Four sprung fingers that hold an egg need a common mount, 4,000 a year, which is bolted to a flat plate by four M4 cap screws in a 12 mm square. Each finger is 20 mm wide and swings on a 4 × 32 mm pin, 21.5 mm from the centre and 9 mm above the plate; its foot reaches 4.9 mm below the pin and needs a floor 0.1 mm lower to stop on, 1° inward and 4° outward. Two rubber bands run round the fingers, 19 and 25 mm above the plate and 25.2 mm from the centre on the diagonals, and should be shielded from knocks, while a fixed blade sweeps across 27 mm above the plate with the egg's 7 N or so as the only load.

The four pins must lie true to each other and to the floor, so I mill the cage from one piece of 6061-T6 square bar, 53 mm wide and 26 mm high. That keeps it 1 mm below the blade.

Two crossing slots, 20.6 mm wide, guide the fingers with 0.3 mm on each side and leave a 4 mm floor as their stop. Above 13 mm the slots widen to 38 mm. Only four corner posts remain there, about 1.7 mm outside the bands, and shield them.

Each pin is held over 5.7 mm on both sides of its slot, in holes reamed in line 0.03 mm under size. From one side a 4.5 mm hole leads the pin in, so it is pressed only where it has to hold. From the other a 2 mm hole lets a punch drive it out again.

The finished cage is tumbled and anodised.

The part in CadQuery (millimetres):

```python
"""Finger cage."""

import cadquery as cq

CLEAR = {2: 2.2, 2.5: 2.7, 3: 3.2, 4: 4.3, 6: 6.6}
POINT = 0.3  # length of a drill's point, in diameters
PIN_PRESS = 0.03
CAGE_W, CAGE_H, CAGE_FLOOR, CAGE_STEP, CAGE_SLOT, CAGE_WINDOW, CAGE_SCREWS = 53, 26, 4, 13, 20.6, 38, 12
PIVOT_R = 21.5
PIVOT_Z = 9
PIVOT_D = 4
PIVOT_L = 32
PIVOT_WAY, PIVOT_PUNCH = 4.5, 2  # the wider hole that leads a pin in, and the one behind its stop by which it is driven out
UP = (True, True, False)


def spread(count, start=0):
    return [start + 360 * k / count for k in range(count)]


def blind_hole(d, depth):
    """A drilled hole that goes along -y from the origin."""
    return (
        cq.Workplane("XY")
        .polyline([(0, 1), (d / 2, 1), (d / 2, -depth), (0, -depth - POINT * d)])
        .close()
        .revolve(360, (0, 0, 0), (0, 1, 0))
    )


cage = cq.Workplane("XY").box(CAGE_W, CAGE_W, CAGE_H, centered=UP)
for z, width in ((CAGE_FLOOR, CAGE_SLOT), (CAGE_STEP, CAGE_WINDOW)):
    level = cq.Workplane("XY", origin=(0, 0, z))
    cage = cage.cut(level.box(width, CAGE_W, CAGE_H, centered=UP))
    cage = cage.cut(level.box(CAGE_W, width, CAGE_H, centered=UP))

cage = (
    cage.copyWorkplane(cq.Workplane("XY", origin=(0, 0, CAGE_FLOOR)))
    .rarray(CAGE_SCREWS, CAGE_SCREWS, 2, 2)
    .hole(CLEAR[4])
)

# The first finger's pin is pressed in from the +y side.
pivot_hole = (
    blind_hole(PIVOT_WAY, (CAGE_W - PIVOT_L) / 2)
    .translate((0, CAGE_W / 2, 0))
    .union(blind_hole(PIVOT_D - PIN_PRESS, PIVOT_L).translate((0, PIVOT_L / 2, 0)))
    .union(cq.Workplane("XZ").circle(PIVOT_PUNCH / 2).extrude(CAGE_W / 2, both=True))
    .translate((PIVOT_R, 0, PIVOT_Z))
)
for a in spread(4):
    cage = cage.cut(pivot_hole.rotate((0, 0, 0), (0, 0, 1), a))

result = cage
```
